Each landing leg of a small manned multicopter is a tube of 42 mm bore, in which a 35 mm anodised aluminium ram slides 54 mm at touchdown. This part guides the ram at the leg's mouth. Distances run up the leg's axis from the middle of its lower end, which is cut 28° off square, so that the bore is whole only from 12 mm up. An 8 mm cross pin passes through the leg at 60 mm and through slots in the ram. A collar on the ram's top comes down to 115 mm. In the hardest landing the ram is fully in, its collar has risen to 169 mm and steadies it there, and the ground pushes it sideways with 3.4 kN, 11 mm below the datum. Water and grit get in, and nobody greases it. Make 200 a year.

Running dry against anodised aluminium calls for a plastic bearing. I turn it from acetal bar, which slides without grease and takes up little water.

The sleeve is 56 mm long. It starts just above the slanted cut, where the bore is whole, and ends 5 mm above the pin, well clear of the ram's collar. Levering on its collar, the ram presses the guide with 3.4 x 180 / 128 = 4.8 kN, a mean of 2.4 MPa over 35 x 56 mm.

The outside is 41.7 mm and the bore 35.3 mm. That leaves 0.3 mm of play on the diameter at each face, for grit and swelling, and a wall of 3.2 mm. An 8 mm hole crosses both walls 47 mm from the lower end, so the pin that is already there also holds the guide. The top edges have 0.5 mm chamfers, to lead it into the leg.

The part in CadQuery (millimetres):

```python
"""Ram guide. z runs up the leg from the guide's lower end, which lies 12.7 mm above the brief's datum.

GUIDE_S and GUIDE_PIN_S are measured up the leg from the ground with the ram fully out, 65.3 mm below that datum."""

import cadquery as cq

PIN_D = 8
LEG_TUBE = ("tube", 45, 45, 1.5)
RAM_TUBE = ("tube", 35, 35, 1.5)
GUIDE_S = 78
GUIDE_L = 56
GUIDE_PIN_S = 125
SLIDE_PLAY = 0.3
LEG_BORE = LEG_TUBE[1] - 2 * LEG_TUBE[3]

GUIDE_D, GUIDE_BORE = LEG_BORE - SLIDE_PLAY, RAM_TUBE[1] + SLIDE_PLAY

pin_hole = (
    cq.Workplane("YZ", origin=(0, 0, GUIDE_PIN_S - GUIDE_S))
    .circle(PIN_D / 2)
    .extrude(LEG_BORE / 2, both=True)
)

guide = (
    cq.Workplane("XY")
    .circle(GUIDE_D / 2)
    .circle(GUIDE_BORE / 2)
    .extrude(GUIDE_L)
    .faces(">Z")
    .edges()
    .chamfer(0.5)
    .cut(pin_hole)
)

result = guide
```
